- The job is to join the upper and lower fuselage shells of a cargo drone along the starboard seam of the front bay, and to line them up while they are closed.
- Datum: y aft from the rear face of the nose frame, z from the seam, x out from the centreline.
- The next frame's front face is at y 240.
- Shells: polycarbonate, 1.5 thick, with only a 0.16 gap between their edges. Their inside face at the seam runs from x 104.6 at the front to 114.5 at the back, in a gentle curve; below the seam it draws in by 1.8 degrees.
- A 10 mm tube runs past at x 95, z -18.
- A 3 g landing puts 1,313 N into the nose leg. On a hull about 200 deep that is some 3.3 N/mm of shear along each seam.
- Rain and -10 to 40 °C outside.
- 40 a year.

A butt joint between 1.5 mm edges has almost no glue area, so I lap it from inside with a strip bonded to both shells.

It is 20 high, about 10 on each shell. The shear of 3.3 N/mm then loads the glue at 0.33 MPa. At 1.2 thick the strip itself sees 2.8 MPa, which PA12 carries easily. Its lower edge at z -10 stays clear of the tube.

The strip must match the curve of the shells and their change of draft at the seam, since it also guides the upper shell into line. A flat strip would stand 0.3 off the lower shell at its edge. Printing gives the true curve with no tool, set 0.15 inside the shells for the glue. It is 239 long, with 0.5 free at each frame.

The model, in CadQuery:

```python
"""Starboard avionics strip, in the aircraft's coordinates: the nose frame's rear face is at y 317, starboard is -x, and the seam is at z 0."""

import math
import cadquery as cq

SHELL = 1.5
BED = 0.15  # glue line on the free side of a formed shell
DRAFT = 1.8  # of the formed shells' sides
HULL = (  # y, half width, bottom, top, mid height, powers above and below
    (14, 17, 4, 38, 21, 2, 2),
    (50, 38, -9, 43, 16, 2, 2.3),
    (90, 59, -26, 47, 11, 2.1, 2.8),
    (135, 77, -61, 51, 6, 2.2, 3.2),
    (200, 92, -82, 55, 2, 2.3, 3.2),
    (290, 104, -101, 62, 0, 2.5, 3.3),
    (430, 112, -122, 75, 0, 2.7, 3.4),
    (560, 116, -134, 90, 0, 2.8, 3.5),
    (880, 117, -142, 131, 0, 2.7, 3.5),
    (1120, 116, -140, 154, 0, 2.6, 3.5),
    (1260, 114, -133, 146, 0, 2.7, 3.5),
    (1400, 109, -115, 122, 0, 2.8, 3.4),  # tail
    (1490, 80, -62, 104, 0, 2.4, 2.6),
    (1560, 47, -7, 87, 40, 2, 2),
)
NOSE_END, TAIL_START = 300, 1490
HATCH_SEAMS = (NOSE_END, 560)
PLY = 6
LIP = 8  # bonded lap of a fairing under a shell
FRAME_Y = (NOSE_END + LIP + 3, HATCH_SEAMS[1] - PLY / 2)  # front faces
LONGERON_X = 95
STRIP_W, STRIP_T = 20, 1.2  # joining strip behind a seam
ROOT_RIB_X = 246


def steps(first, last, pitch):
    count = max(round(abs(last - first) / pitch), 1)
    return [first + (last - first) * k / count for k in range(count + 1)]


def row_at(rows, s):
    """A table's values at station s, on curves that pass through its rows and never overshoot them."""
    rates = [[(v - u) / (b[0] - a[0]) for u, v in zip(a[1:], b[1:])] for a, b in zip(rows, rows[1:])]
    slopes = [rates[0], *([2 * p * q / (p + q) if p * q > 0 else 0 for p, q in zip(a, b)] for a, b in zip(rates, rates[1:])), rates[-1]]
    k = min(max(sum(r[0] <= s for r in rows) - 1, 0), len(rows) - 2)
    h = rows[k + 1][0] - rows[k][0]
    t = (s - rows[k][0]) / h
    return [(1 + 2 * t) * (1 - t) ** 2 * a + t * (1 - t) ** 2 * h * p + t * t * (3 - 2 * t) * b + t * t * (t - 1) * h * q
            for a, b, p, q in zip(rows[k][1:], rows[k + 1][1:], slopes[k], slopes[k + 1])]


def hoop_point(y, turn, wall=0.0):
    """A point of the fuselage's section at y, wall inside its surface; turn counts from the port side, upward."""
    if wall:
        round_way = hoop_point(y, turn + 0.1) - hoop_point(y, turn - 0.1)
        long_way = hoop_point(y + 0.5, turn) - hoop_point(y - 0.5, turn)
        normal = long_way.cross(round_way).normalized()
        outward = cq.Vector(normal.x, 0, normal.z)
        return hoop_point(y, turn) - outward * (wall / outward.Length**2)
    half, bottom, top, mid, above, below = row_at(HULL, y)
    c, s = math.cos(math.radians(turn)), math.sin(math.radians(turn))
    power, high = (above, top - mid) if s > 0 else (below, mid - bottom)
    r = (abs(c) ** power + abs(s) ** power) ** (-1 / power)
    draft = 0 if s > 0 else high * abs(r * s) * math.tan(math.radians(DRAFT))
    return cq.Vector((half - draft) * r * c, y, mid + high * r * s)


def hoop(y, wall):
    count = 40
    points = [hoop_point(y, 360 * k / count - 90, wall) for k in range(count)]
    return cq.Wire.assembleEdges([cq.Edge.makeSpline(points, periodic=True, parameters=list(range(count + 1)))])


def hull(wall):
    """The fuselage as a smooth body along y, wall inside the table's surface."""
    return cq.Solid.makeLoft([hoop(y, wall) for y in steps(NOSE_END - 30, TAIL_START + 30, 30)])


# Bonded behind the seam of the shells, which it locates and laps
x = (-ROOT_RIB_X + 0.5, -LONGERON_X - 0.5)
y = (FRAME_Y[0] + PLY + 0.5, FRAME_Y[1] - 0.5)

result = (
    cq.Workplane("XY", origin=(x[0], y[0], -STRIP_W / 2))
    .box(x[1] - x[0], y[1] - y[0], STRIP_W, centered=False)
    .intersect(cq.Workplane(obj=hull(SHELL + BED)))
    .cut(cq.Workplane(obj=hull(SHELL + BED + STRIP_T)))
)
```
